- The upright plate of a stacker's fork carriage: both forks are fixed to its rear face, and two side plates that run in the mast to its front.
- Datum: ground and truck centre line, forks down.
- Forks: centred on ±250 mm, channels open downward, 180 mm wide, from 28 to 88 mm high, top 8 mm thick. With the strips on their flanges they fill 69 to 99.5 mm either side of each fork's centre.
- Support legs stay on the ground inside the forks: 131 mm wide, top at 78 mm. The plate comes down over them.
- Side plates: from ±227 to ±243 mm; they meet this plate from 131 to 470 mm high.
- Welded to the front behind each fork: a steel bar 44 mm deep and 202 mm long, from 80 to 131 mm high, which bridges the leg and meets the side plate; under it two 19 mm ribs in line with the fork's flanges, from 24 to 80 mm high.
- Also welded on: a cross rib on the front between the side plates, its underside at 440 mm, and on each side a tube hoop, which stands on the foot's shoulder at ±338 mm and ends on the plate's edge at ±200 mm, 512 mm high.
- A 4 mm cable enters each fork 68 mm high, 77 mm inboard of its centre. An M18 load sensor looks rearward on the centre line at 115 mm.
- A sensor distributor sits on the front, 164 mm right of the centre line, on two M4 screws 269 and 351 mm high. Each side of the foot takes an M6 screw at 45 mm.
- Load: 1,000 kg, 600 mm behind the plate.
- 100 a year.

Everything on the carriage meets at this plate, so I make it one laser-cut piece of 19 mm S355, with no joint between the forks.

Its foot is 712 mm wide and goes down to 22 mm, below the fork flanges, so these and their strips can be welded over their full height. Two openings let the legs pass. Each is 138.7 mm wide, flush with the inner strips, and ends at the underside of the fork's top. That leaves 3.8 mm beside the leg and 2 mm above it. A small notch beside each opening passes the cable.

The foot can't carry the forks by itself. Each fork brings 500 kg × 9.81 m/s² × 0.6 m = 2,943 N m. Half of that on the outer leg of the foot, 36.6 × 19 mm, would give about 660 N/mm², and S355 of this thickness yields at 345. So the ribs and the bar on the front take this moment over the support leg to the side plate, and no load may go on the forks before they are welded in.

Above the forks the plate narrows to 502 mm, just outside the side plates, and the corners of that step are rounded to 30 mm. The upper part carries less, so a window of 280 × 180 mm takes out 7.4 kg.

The sensor's M18 thread is cut straight into the plate.

CAD program (CadQuery, mm):

```python
"""Carriage plate, drawn flat: x points left from the truck's centre line, y up from the ground, z forward from the rear face."""

import cadquery as cq

T8 = 7.94
T13 = 12.7
T19 = 19.05
PITCH = {3: 0.5, 4: 0.7, 5: 0.8, 6: 1, 8: 1.25, 10: 1.5, 12: 1.75, 16: 2, 18: 1, 20: 2.5}  # ISO metric coarse; M18 is the fine thread of sensors
SIDES = (-1, 1)  # right, left
FORK_Y = 250
FORK_W = 180
FORK_TOP = 88
STIFFENER_T = T13
STIFFENER_Y = FORK_W / 2 - T8 - STIFFENER_T
CONDUIT_D = 9.525
CONDUIT_Z = 68
CONDUIT_Y = FORK_Y - FORK_W / 2 + T8 + CONDUIT_D / 2
CHANNEL_WALL = 12.7
OUTER_Y = 322
INNER_Y = 282.5
TRACK_GAP = OUTER_Y - CHANNEL_WALL - INNER_Y
CHEEK_Y = INNER_Y - CHANNEL_WALL - TRACK_GAP  # the carriage's outer faces
HEEL_SCREW = (T19 / 2, 45)  # of the screw in each side of the foot: distance from the rear face, and height
CARRIAGE = dict(bottom=22, foot=356, shoulder=131, waist=480, neck=200, top=545, window=220, haunch=30)
RIB_Z = 440
LOAD_SENSOR_Z = 115
DISTRIBUTOR = ((-164, 310), (44, 70, 24))
EAR = 12


def mirrored(half):
    """A whole outline from the half that lies at positive u."""
    return [*half, *((-u, v) for u, v in reversed(half))]


def area(u0, u1, v0, v1, radius):
    """A block through the plate's thickness, with rounded corners."""
    return (
        cq.Workplane("XY")
        .center((u0 + u1) / 2, (v0 + v1) / 2)
        .rect(abs(u1 - u0), abs(v1 - v0))
        .extrude(T19)
        .edges("|Z")
        .fillet(radius)
    )


def tapped(d, depth, plane):
    """A blind thread that runs against the normal of its plane, with the tap drill's hole beyond it."""
    core, floor = (d - PITCH[d]) / 2, -depth - 3 * PITCH[d]
    tool = (
        cq.Workplane("XZ")
        .polyline([(0, 1), (d / 2, 1), (d / 2, -depth), (core, -depth), (core, floor), (0, floor - 0.6 * core)])
        .close()
        .revolve(360, (0, 0), (0, 1))
    )
    return cq.Workplane(obj=tool.val().moved(plane.location))


def unit_ears(middle, size):
    return [(middle[0], middle[1] + s * (size[1] + EAR) / 2) for s in SIDES]


c, inside = CARRIAGE, STIFFENER_Y
haunch = [(CHEEK_Y + 60, c["shoulder"]), (CHEEK_Y + 8, c["shoulder"] + 70)]
plate = (
    cq.Workplane("XY")
    .polyline(mirrored([(c["foot"], c["bottom"]), (c["foot"], c["shoulder"]), *haunch, (CHEEK_Y + 8, c["waist"]), (c["neck"], c["waist"]), (c["neck"], c["top"])]))
    .close()
    .extrude(T19)
    .edges("|Z")
    .filter(lambda e: abs(e.Center().x) < c["foot"] - 1 and e.Center().y < c["waist"] - 1)
    .fillet(c["haunch"])
)
for side in SIDES:
    plate = plate.cut(area(side * FORK_Y - inside, side * FORK_Y + inside, 0, FORK_TOP - T8, 6))
    plate = plate.cut(area(side * (CONDUIT_Y - 4), side * FORK_Y, CONDUIT_Z - 5, CONDUIT_Z + 5, 4))  # for the tip switch's cable
plate = plate.cut(area(-140, 140, c["window"], RIB_Z - 40, 30))
plate = plate.cut(cq.Workplane("XY").center(0, LOAD_SENSOR_Z).circle(18 / 2).extrude(T19))

for point in unit_ears(*DISTRIBUTOR):
    plate = plate.cut(tapped(4, 8, cq.Plane((*point, T19), (1, 0, 0), (0, 0, 1))))
for side in SIDES:
    plate = plate.cut(tapped(6, 14, cq.Plane((side * c["foot"], *HEEL_SCREW[::-1]), (0, 1, 0), (side, 0, 0))))

result = plate
```
